A thin toothed wheel in a toy's clockwork must run square on an arbor at 540 rpm and pass on 2 N·mm; this part joins the two. The arbor has a round shank of 2.02 mm that ends at the front face of a 4.2 mm pinion, which is the datum. The wheel is 0.5 mm steel with a 4.2 mm bore, and its rear face belongs 0.35 mm in front of the pinion. A fixed plate stands 5.85 mm in front of the same face, and the arbor floats 0.05 mm toward it. Neither joint may slip or need glue. The yearly number is 50,000.

The wheel's 0.5 mm bore is too short to hold it square, so the hub takes nearly all the length there is: 5.45 mm on a 2 mm shank. Its front end stays at least 0.35 mm off the plate.

It is turned and reamed from C260 brass in one holding, which keeps bore, seat and spigot concentric. C260 also stands riveting, which a free-cutting brass might not.

The body is 5.2 mm across, and its rear shoulder backs the wheel round the 4.2 mm bore. A 4.24 mm spigot fits tightly in that bore and is riveted over to a head of 5.0 mm, 0.35 mm high, which fills the gap to the pinion. The head then stops against the pinion's face, so the wheel's depth comes from the parts and needs no setting. The reamed bore is 2.0 mm, 0.02 mm tight on the shank, which is enough for 2 N·mm.

The part in FreeCAD (millimetres):

```python
"""Crown hub, as riveted. z runs to the rear from its front end, so the pinion's front face, the datum, lies at z = 5.45.

CROWN_Y (the wheel's front face) and CROWN_HUB_Y (the hub's front end) count from a plane 6.35 mm in front of the datum.
"""

import FreeCAD as App
import Part
from FreeCAD import Vector

TIGHT = 0.04  # seats that are also knurled or staked
LEAD = 0.2  # chamfers on turned ends
WHEEL_T = 0.5
CROWN_Y = 5.5
CROWN_BORE = 4.2
CROWN_HUB_D, CROWN_HUB_Y, CROWN_HUB_BORE = 5.2, 0.9, 2.0
RIVET_D, RIVET_L = 5.0, 0.35


def half_section(points):
    """The sketch of a turned piece, from (diameter, z) points."""
    corners = [Vector(d / 2, 0, z) for d, z in points]
    return Part.Face(Part.makePolygon(corners + corners[:1]))


def crown_hub_profile(riveted=True):
    seat, spigot = CROWN_Y - CROWN_HUB_Y, CROWN_BORE + TIGHT
    head = seat + WHEEL_T
    tail = head + RIVET_L * (RIVET_D**2 - CROWN_HUB_BORE**2) / (spigot**2 - CROWN_HUB_BORE**2)
    end = [(spigot, head), (RIVET_D, head), (RIVET_D, head + RIVET_L)] if riveted else [(spigot, round(tail, 2))]
    return [(CROWN_HUB_BORE, 0), (CROWN_HUB_D - 2 * LEAD, 0), (CROWN_HUB_D, LEAD), (CROWN_HUB_D, seat), (spigot, seat), *end, (CROWN_HUB_BORE, end[-1][1])]


riveted = True

hub = half_section(crown_hub_profile(riveted)).revolve(Vector(0, 0, 0), Vector(0, 0, 1), 360)

result = hub
Part.show(result)
```
